- One bay of the roof over a 12 kW laser cutter. It must keep stray laser light in, and carries only its own weight. Datum: the cabin's middle line, the bay's middle and the top of the two eave rails.
- Eave rails: steel hollow sections 60 mm high, from 1,790 to 1,910 on either side of the middle line.
- On each rail already lies the top lip of a side panel, 2 thick, from 1,862 outward. The roof must cover the joint.
- Threads M6 in the rails, with matching holes in the lips, at 1,885 from the middle line and 425 either side of the bay's middle. They are free for the roof to share.
- Bays follow each other every 1,050, with a like piece on either side. Next to the first and the last bay it is an end piece, 2 thick, that lies right on the rails.
- It is lifted on from above, after the side panels.
- Smoke inside. Seven per machine, 700 a year.

A flat 2 mm sheet can't span the 3,580 mm between the rails: the 578 N that it weighs there would bend it with 259 N m, about 370 MPa, far past what DC01 bears. So both long edges are folded down by 64 and in again by 25. With its cover strip the piece then weighs 76 kg, is stressed by about 30 MPa and sags some 3 mm.

- **Ends:** the folds stop 2 short of each rail, so the cassette drops in between. The top sheet runs on to 1,910 and lies on the side panels' lips, overlapping them by 48 to keep light in.
- **Screws:** four 6.6 holes over the existing threads, so one screw holds lip and roof.
- **Width:** 1,049, which leaves 1 mm between neighbours' folds. Between the rails that gap is straight for 52 of its depth, so direct light passes only if it runs nearly parallel to the gap's walls, as it does whenever the head cuts right below. Past the folds the top sheet is only 1,037 wide: there neighbours lie 13 apart, and beside each rail a hole of 13 x 2 opens upward.
- **Cover strip:** without it the roof would let light out through these gaps and holes. So a steel strip 60 wide, 2 thick and 3,820 long, centred over the gap, is spot-welded on top along one long edge before coating, and laps over the neighbour. It adds 3.6 kg. Seven cassettes have eight gaps, so the last one in the row has a strip on both edges. The end pieces' tops lie 2 lower than the cassettes': there a second strip, 20 wide, 2 thick and as long, is spot-welded under the first one's free edge to fill the step. That brings the first cassette to 77 kg and the last to 80. The program draws one of the five between; `STRIPS` sets the other two.
- **Laying:** the end pieces first, then the cassettes from the first bay on, so that each strip comes down over a piece that already lies there.
- **Strip's ends:** under them a mouth stays open sideways over the rail, 13 x 2 between the top sheets and as high again where the side panels' lips part below. Direct light from the head can't reach it, but scattered light can, so it is filled with black silicone sealant once the roof is screwed down. Whether the roof then meets class 1 is to be tested.

Laser-cut, folded, spot-welded and powder-coated: at 700 a year press tools wouldn't pay for so large a sheet.

The part in CadQuery (millimetres):

```python
"""Roof cassette. Laps over the side panels' top lips to keep light in, and shares their screws.

A strip covers the gap to the next piece.

z = 0 is the floor; the top of the eave rails lies at z = 2498.
"""

import cadquery as cq

CABIN_HALF = 1950
CABIN_TOP = 2500
SKIN = 2
LONG_BEND_R = 4  # sheets over 2 m long are folded in a wider die
PANEL_PITCH = 1050
PANEL_DEPTH = 40
FRAME_OUT = CABIN_HALF - PANEL_DEPTH
POST_D = 50
POST_Y = FRAME_OUT - POST_D / 2
EAVE_W = 120
EAVE_H = 60
ROOF_Z = CABIN_TOP - SKIN
CLEAR = {3: 3.4, 4: 4.5, 5: 5.5, 6: 6.6, 8: 9, 10: 11, 12: 13.5, 14: 15.5, 16: 17.5, 24: 26}  # ISO 273 medium

EAVE_LOW = ROOF_Z - EAVE_H
EAVE_IN = FRAME_OUT - EAVE_W
ROOF_SCREW_IN = 100
ROOF_GAP = 1
STRIP_W = 60  # centred over the gap, spot-welded along one edge
FILLER_W = 20  # under the strip's free edge, where an end piece lies lower by SKIN
# The edges that have a strip (1 looks toward the first bay), and whether an end piece lies beyond.
# First bay: {1: True}; last bay: {1: False, -1: True}; the five between:
STRIPS = {1: False}
top = CABIN_TOP + SKIN
half = FRAME_OUT
screw_y = POST_Y

width = PANEL_PITCH - ROOF_GAP
height = top - EAVE_LOW
fold_length = 2 * (EAVE_IN - 2)
lip = 25
on_floor = (True, True, False)

inside = (
    cq.Workplane("XY", origin=(0, 0, EAVE_LOW + SKIN))
    .box(width - 2 * SKIN, fold_length, height - 2 * SKIN, centered=on_floor)
    .edges("|Y")
    .fillet(LONG_BEND_R)
)
opening = cq.Workplane("XY", origin=(0, 0, EAVE_LOW)).box(
    width - 2 * lip, fold_length, height / 2, centered=on_floor
)
sheet = cq.Workplane("XY", origin=(0, 0, top - SKIN)).box(
    width - 2 * (LONG_BEND_R + SKIN), 2 * half, SKIN, centered=on_floor
)

cassette = (
    cq.Workplane("XY", origin=(0, 0, EAVE_LOW))
    .box(width, fold_length, height, centered=on_floor)
    .edges("|Y")
    .fillet(LONG_BEND_R + SKIN)
    .cut(inside)
    .cut(opening)
    .union(sheet)
)

screw_holes = (
    cq.Workplane("XY", origin=(0, 0, top - SKIN))
    .rarray(PANEL_PITCH - 2 * ROOF_SCREW_IN, 2 * screw_y, 2, 2)
    .circle(CLEAR[6] / 2)
    .extrude(SKIN)
)

for side, by_end_piece in STRIPS.items():
    strip = cq.Workplane("XY", origin=(side * PANEL_PITCH / 2, 0, top)).box(
        STRIP_W, 2 * half, SKIN, centered=on_floor
    )
    if by_end_piece:
        filler_x = side * (PANEL_PITCH + STRIP_W - FILLER_W) / 2
        filler = cq.Workplane("XY", origin=(filler_x, 0, top - SKIN)).box(
            FILLER_W, 2 * half, SKIN, centered=on_floor
        )
        strip = strip.union(filler)
    cassette = cassette.union(strip)

result = cassette.cut(screw_holes)
```
